Your part drives a rubber track with 65 mm pitch. Datum is its mid-plane and axis.

The track wraps round it with the pitch line at 103.5 mm radius and the belt's inner face at 98.5 mm. A spine, 32 mm wide, reaches in to 72.5 mm radius. Horns stand 15 mm further in, 10 mm wide at the root and 6 at the tip. On each side of the spine, tapered drive lugs fill the space out to guide fins that stand 52 mm apart. The lugs reach in to 82.5 mm radius, 25 mm long at the belt and 7 at the top.

It bolts to a steel hub with a 36 mm spigot and a 64 mm flange, by five M6 screws on a 50 mm circle, with a steel clamp ring, 64 mm across and 3 mm thick, between their heads and your part. The flange's face is 2 mm inboard of the mid-plane.

Peak pull is 531 N, both ways, in mud and water. The track runs flat on the ground under your part, which also carries weight: up to 760 N, half the loaded machine's 155 kg. The spine is notched into cogs, each 12 mm long where it meets your part. Annual need: 800.

Ten teeth at 65 mm pitch match the 103.5 mm radius. The part is a drum for the spine between two rows of teeth, 34 mm apart at the drum and opening toward the tips. It is 50 mm wide, so it runs 1 mm clear of each fin. A groove 17 mm deep takes the horns.

I mould it in PA6-GF30, with two slides for the groove and the space between the rows. The teeth are hollow, with 3.2 mm walls, to keep the sections even. If one pair took the whole pull at its tips, each tooth would carry 266 N x 18 mm. Its 3.2 x 34.5 mm inner wall alone holds that at 7.5 MPa.

The weight loads the drum harder. If one cog took all 760 N, 380 N would press on each side of the groove, spread over 10 mm. Of that, 258 N lies beyond the groove's wall, 3.4 mm out on average. A 12 mm length of the 3.2 mm drum wall, without help from ribs or teeth, bends at 43 MPa. Moist PA6-GF30 breaks at about 100 MPa, so it holds.

The tips, at 194 mm diameter, stop 1.5 mm short of the belt. The gaps between teeth flare, so the lugs swing in and out freely. A 4 mm web in the middle bolts to the hub.

The model, in build123d:

```python
"""Sprocket. A grooved drum that the spine lies on, between two rows of hollow teeth."""

from math import pi
from build123d import *

TRACK_PITCH = 65
BELT_INNER = 5
SPINE_WIDTH, SPINE_HEIGHT = 32, 26  # the path that the wheels roll on
HORN_HEIGHT = 15
HORN_ROOT = 10
HORN_TIP = 6
WHEEL_WIDTH = 50
GROOVE_MOUTH, GROOVE_FLOOR, GROOVE_DEPTH = HORN_ROOT + 2, HORN_TIP + 2, HORN_HEIGHT + 2  # in wheels and sprockets
DRAFT = 0.6
TEETH = 10
PITCH_RADIUS = TEETH * TRACK_PITCH / (2 * pi)
DRUM_RADIUS = PITCH_RADIUS - BELT_INNER - SPINE_HEIGHT
TOOTH_TIP_D, TOOTH_ROOT_D, TOOTH_WIDTH, TOOTH_ROUND = 194, 158, 34.5, 3  # the gaps flare, so that the lugs swing in and out freely
TOOTH_ROWS, TOOTH_LEAD = SPINE_WIDTH + 2, 1.5  # between the two rows of teeth, which open toward their tips
SPROCKET_WEB, SPROCKET_WALL, SPROCKET_RING_D, SPROCKET_RIB = 4, 3.2, 73, 2.6
HUB_D = 36
HUB_SCREWS = 5
HUB_PCD = 50


def groove_outline(radius, wall=0):
    """Half of the horns' groove in a rim of that radius, from its floor to its mouth, or of the wall round it."""
    return [(radius - GROOVE_DEPTH - wall, GROOVE_FLOOR / 2 + wall), (radius, GROOVE_MOUTH / 2 + wall)]


def revolved(corners):
    with BuildPart(mode=Mode.PRIVATE) as part:
        with BuildSketch(Plane.XZ):
            Polygon(*corners, align=None)
        revolve(axis=Axis.Z)
    return part.part


def sprocket_outline(inset):
    """A row of teeth, less an even inset; a tooth points along +x."""
    with BuildSketch(mode=Mode.PRIVATE) as outline:
        Circle(TOOTH_ROOT_D / 2 - inset)
        with PolarLocations(TOOTH_TIP_D / 2, TEETH):
            Rectangle(TOOTH_TIP_D / 2, TOOTH_WIDTH - 2 * inset)
        Circle(TOOTH_TIP_D / 2 - inset, mode=Mode.INTERSECT)
        fillet([v for v in outline.vertices() if abs(v.Y) > 1], TOOTH_ROUND)
    return outline.sketch


half, row, tip, wall = WHEEL_WIDTH / 2, TOOTH_ROWS / 2, TOOTH_TIP_D / 2 + 1, SPROCKET_WALL
with BuildSketch() as hollows:
    add(sprocket_outline(wall))
    Circle(SPROCKET_RING_D / 2, mode=Mode.SUBTRACT)
    with PolarLocations(TOOTH_ROOT_D / 4, TEETH, start_angle=180 / TEETH):
        Rectangle(TOOTH_ROOT_D / 2, SPROCKET_RIB, mode=Mode.SUBTRACT)
    Circle(SPROCKET_RING_D / 2 - SPROCKET_RIB)
with BuildPart() as sprocket:
    extrude(sprocket_outline(0), half)
    draft(sprocket.faces().filter_by(Axis.Z, reverse=True), Plane.XY.offset(row), DRAFT)
    add(revolved([(DRUM_RADIUS - GROOVE_DEPTH, 0), *groove_outline(DRUM_RADIUS), (DRUM_RADIUS, row), (tip, row + TOOTH_LEAD), (tip, 0)]), mode=Mode.SUBTRACT)
    pockets = extrude(Pos(0, 0, half) * hollows.sketch, SPROCKET_WEB / 2 - half, taper=DRAFT, mode=Mode.PRIVATE)
    (step, floor), (_, mouth) = groove_outline(DRUM_RADIUS, wall)
    rim = revolved([(step - 0.2, 0), (step, floor), (DRUM_RADIUS - wall, mouth), (DRUM_RADIUS - wall + 0.2, row + wall), (tip, row + TOOTH_LEAD + wall), (tip, 0)])
    add(pockets - rim, mode=Mode.SUBTRACT)
    mirror(about=Plane.XY)
    Cylinder(HUB_D / 2 + 0.1, WHEEL_WIDTH, mode=Mode.SUBTRACT)
    with PolarLocations(HUB_PCD / 2, HUB_SCREWS):
        Cylinder(6.4 / 2, WHEEL_WIDTH, mode=Mode.SUBTRACT)

result = sprocket.part
```
